Datum: the centre of the working face; x is the short way.

- Heated plate that presses SRA2 transfers, 450 x 640 mm, at 150 to 200 C; 400 a year. A fault may take it to 240 C.
- 5 kN from a soft pad, carried by eight standoffs at x ±60, y ±86 and ±214, with M8 studs 12 mm long. Their seats must be level.
- Two 1,800 W heaters, 8 mm sheath: serpentines of six legs 80 mm apart, their centrelines reaching from 30 to 315 mm each side of the middle. Their ends rise at (±200, ±35).
- Cover screws: M6, 11 mm deep, at (±232, ±330).
- Thermocouple: M6, 8 mm deep, at (0, 45). Earth: M4 at (0, -45).
- Two cut-outs centred at (-160, ±45), each on two M3 screws 24 mm apart in y.
- Ink and glue must not stick.

Even heat wants a good conductor in full contact with the heaters, so the plate is A356 aluminium, gravity die cast round them. The sheaths are centred on the back of a 10 mm plate, with 6 mm of metal between them and the face. Raised tracks 18 mm across leave 5 mm of metal over them.

The face is 500 x 700 mm, which gives the sheet 25 to 30 mm to spare. Four ribs, 9 mm wide, run the short way through the standoff rows, and with the rim they bring the height to 26 mm. All bolted seats end at that height, so one milling pass levels them.

The standoff bosses are 40 mm across, as is one in the middle, because risers and sprue stand on them. Their M8 holes are drilled 18 mm deep, 8 short of the face. Walls have 2 degrees of draft. The face is milled after the back, then PTFE coated.

The model, in CadQuery:

```python
"""Platen. Aluminium, gravity die cast round its two heaters."""

import cadquery as cq

TAP_DRILL = {3: 2.5, 4: 3.3, 5: 4.2, 6: 5, 8: 6.8, 14: 12}
SIDES = (-1, 1)
ARM_Y = 150
FACE_X, FACE_Y = 500, 700
RIB = 9
DRAFT = 2
ROOT_R = 3
BOSS_D = 24
PLATEN_R = 8
PLATEN_H, PLATEN_T, FEED_D = 26, 10, 40  # risers and sprue stand on the larger bosses of its back
HEATER_D, TRACK_D, RUN_PITCH, TURN_YS = 8, 18, 80, (70, 275)
TERMINAL_X, TERMINAL_Y, RISE_R, BEAD_Z, TERMINAL_Z = 2.5 * RUN_PITCH, 35, 12, 31, 41
CUTOUTS, CUTOUT_PITCH = [(-160, s * 45) for s in SIDES], 24
PROBE_AT = (0, 45)
EARTH_AT = (0, -45)
CORNER_SCREWS = [(i * 232, j * 330) for i in SIDES for j in SIDES]
SPREADER_HOLES = [(i * 60, j * 64) for i in SIDES for j in SIDES]
SPREADER_SCREWS = [(x, s * ARM_Y + y) for s in SIDES for x, y in SPREADER_HOLES]
PLATEN_RIB_YS = sorted({y for x, y in SPREADER_SCREWS})
TERMINALS = [(i * TERMINAL_X, j * TERMINAL_Y) for i in SIDES for j in SIDES]


def level(z):
    return cq.Workplane("XY", origin=(0, 0, z))


def heater_run():
    """One heater's serpentine, level with the back of the plate."""
    inner, outer = TURN_YS
    run = level(PLATEN_T).moveTo(-TERMINAL_X, TERMINAL_Y + RISE_R)
    for k in range(5):
        x = k * RUN_PITCH - TERMINAL_X
        y, bulge = (inner, -RUN_PITCH / 2) if k % 2 else (outer, RUN_PITCH / 2)
        run = run.lineTo(x, y).threePointArc((x + RUN_PITCH / 2, y + bulge), (x + RUN_PITCH, y))
    return run.lineTo(TERMINAL_X, TERMINAL_Y + RISE_R).wire().val()


def along_run(d):
    start = cq.Plane(origin=(-TERMINAL_X, TERMINAL_Y + RISE_R, PLATEN_T), xDir=(1, 0, 0), normal=(0, 1, 0))
    return cq.Workplane(start).circle(d / 2).sweep(heater_run(), transition="transformed")


def heater_end(x):
    """The sheath's upright end, whose last 4 mm are a ceramic bead, and its M4 terminal."""
    foot = cq.Workplane("XY", origin=(x, TERMINAL_Y, PLATEN_T + RISE_R))
    return (
        foot.circle(HEATER_D / 2)
        .extrude(BEAD_Z - PLATEN_T - RISE_R)
        .union(foot.circle(2).extrude(TERMINAL_Z - PLATEN_T - RISE_R, combine=False))
    )


def make_heater():
    heater = along_run(HEATER_D)
    for x in (-TERMINAL_X, TERMINAL_X):
        bend = (
            cq.Workplane("XY", origin=(x, TERMINAL_Y, PLATEN_T + RISE_R))
            .circle(HEATER_D / 2)
            .revolve(90, (0, RISE_R, 0), (1, RISE_R, 0))
        )
        heater = heater.union(bend).union(heater_end(x))
    return heater


def ribbed_plate(size, corner, height, thickness, rib_ys, bosses, boss_d):
    """A drafted casting with its face at z = 0; rim, ribs and bosses stand on its back."""
    plate = (
        level(0)
        .rect(size[0] - 2 * corner, size[1] - 2 * corner)
        .offset2D(corner)
        .extrude(height, taper=DRAFT)
    )
    pocket_r = 3 * ROOT_R
    rim_y = (size[1] - RIB) / 2
    walls = [-rim_y, *rib_ys, rim_y]
    pockets = level(height)
    for low, high in zip(walls, walls[1:]):
        pockets = pockets.moveTo(0, (low + high) / 2).rect(
            size[0] - 2 * RIB - 2 * pocket_r, high - low - RIB - 2 * pocket_r
        )
    pockets = pockets.offset2D(pocket_r).extrude(thickness - height, taper=DRAFT)
    plate = plate.cut(pockets).faces("<Z[1]").edges().fillet(ROOT_R)
    return plate.union(
        level(thickness).pushPoints(bosses).circle(boss_d / 2).extrude(height - thickness, taper=DRAFT)
    )


def platen_casting(height=PLATEN_H):
    back = level(PLATEN_T)
    rise = height - PLATEN_T
    corner = 2 * ROOT_R
    track = along_run(TRACK_D)
    return (
        ribbed_plate((FACE_X, FACE_Y), PLATEN_R, height, PLATEN_T, PLATEN_RIB_YS, [(0, 0), *SPREADER_SCREWS], FEED_D)
        .union(level(PLATEN_T).pushPoints([PROBE_AT, EARTH_AT]).circle(BOSS_D / 2).extrude(rise, taper=DRAFT))
        .union(
            level(PLATEN_T)
            .pushPoints(CUTOUTS)
            .slot2D(CUTOUT_PITCH + TRACK_D + 2, TRACK_D + 2, 90)
            .extrude(rise, taper=DRAFT)
        )
        .union(
            level(PLATEN_T)
            .pushPoints(CORNER_SCREWS)
            .rect(BOSS_D + 6 - 2 * corner, BOSS_D + 10 - 2 * corner)
            .offset2D(corner)
            .extrude(rise, taper=DRAFT)
        )
        .union(
            back.pushPoints([(x, y * (1 + RISE_R / 2 / TERMINAL_Y)) for x, y in TERMINALS])
            .slot2D(RISE_R + BOSS_D, BOSS_D, 90)
            .extrude(RISE_R + 2, taper=DRAFT)
        )
        .union(track)
        .union(track.rotate((0, 0, 0), (0, 0, 1), 180))
    )


PLATEN_TAPS = [(8, 14, 18, SPREADER_SCREWS), (6, 15, 18, CORNER_SCREWS), (6, 10, 14, [PROBE_AT]), (4, 10, 13, [EARTH_AT]),
               (3, 8, 11, [(x, y + s * CUTOUT_PITCH / 2) for x, y in CUTOUTS for s in SIDES])]  # thread, tapped, drilled, places


def tapped(casting, height, taps):
    piece = casting
    for thread, depth, drilled, places in taps:
        piece = (
            piece.copyWorkplane(level(height))
            .pushPoints(places)
            .hole(thread, depth)
            .pushPoints(places)
            .hole(TAP_DRILL[thread], drilled)
        )
    return piece


heater = make_heater()
platen = (
    tapped(platen_casting(), PLATEN_H, PLATEN_TAPS)
    .cut(heater)
    .cut(heater.rotate((0, 0, 0), (0, 0, 1), 180))
)

result = platen
```
